- A disc is needed between a cell's wound electrode roll and the floor of its steel can. It supports the roll in vibration and keeps its end off the tabs below.
- Heights count from the can's floor, radii from its axis, angles anticlockwise from one mark, seen from above.
- Can: 31.6 mm bore, 1.1 mm corner radius at the floor.
- Roll: 30.6 mm across, with a 4 mm core hole for the welding electrode.
- Three nickel tabs, 4 x 0.3 mm, come down from the roll at radii of 7.0, 10.8 and 14.6 mm, at 85, 225 and 330 degrees. They are folded under the disc and run flat along the floor to the axis.
- There their ends cross in a stack 0.9 mm high, within a radius of 3.7 mm. The roll must not press on it.
- Winding moves the inner tab up to 25 degrees either way, the middle one 50.
- Electrolyte, -40 to 80 °C.
- 5 million a year.

The thickness follows from the stack of tab ends. The disc lies on tab feet 0.3 mm thick, so at 0.7 mm it holds the roll 1.0 mm off the floor and clears the 0.9 mm stack. A 0.5 mm disc would let the roll press on it.

It is die-cut from PET film, which insulates, resists the electrolyte and suits a flat part at this volume.

The 7.6 mm bore takes the stack and leaves the welding electrode free. Two arc slots, 3 mm wide, pass the inner and middle tabs. They sweep 85 and 120 degrees, so a tab that strays in winding still finds its slot. The outer tab needs none: the disc is 28.6 mm across and this tab folds round its rim.

The slots are centred on radii of 8.3 and 9.9 mm, not on the tabs. This leaves about 3 mm of film between bore and slot, between the slots, and out to the rim, enough to cut and handle without tearing.

The part in build123d (millimetres):

```python
"""Bottom insulator. z = 0 is its underside, 0.3 mm above the can's floor; the mark that angles count from lies on +Y."""

from build123d import *

NEGATIVE_FAN = (85, 225, 330)
BOTTOM_D, BOTTOM_BORE, BOTTOM_T = 28.6, 7.6, 0.7  # bottom insulator; the outer tab folds round its rim
BOTTOM_SLOTS = [(8.3, 3, NEGATIVE_FAN[0], 85), (9.9, 3, NEGATIVE_FAN[1], 120)]
diameter = BOTTOM_D
bore = BOTTOM_BORE
t = BOTTOM_T
slots = BOTTOM_SLOTS

with BuildPart() as disc:
    with BuildSketch():
        Circle(diameter / 2)
        Circle(bore / 2, mode=Mode.SUBTRACT)
        for radius, width, direction, sweep in slots:
            with BuildLine(mode=Mode.PRIVATE):
                arc = CenterArc((0, 0), radius, 90 + direction - sweep / 2, sweep)
            SlotArc(arc, width, mode=Mode.SUBTRACT)
    extrude(amount=t)

result = disc.part
```
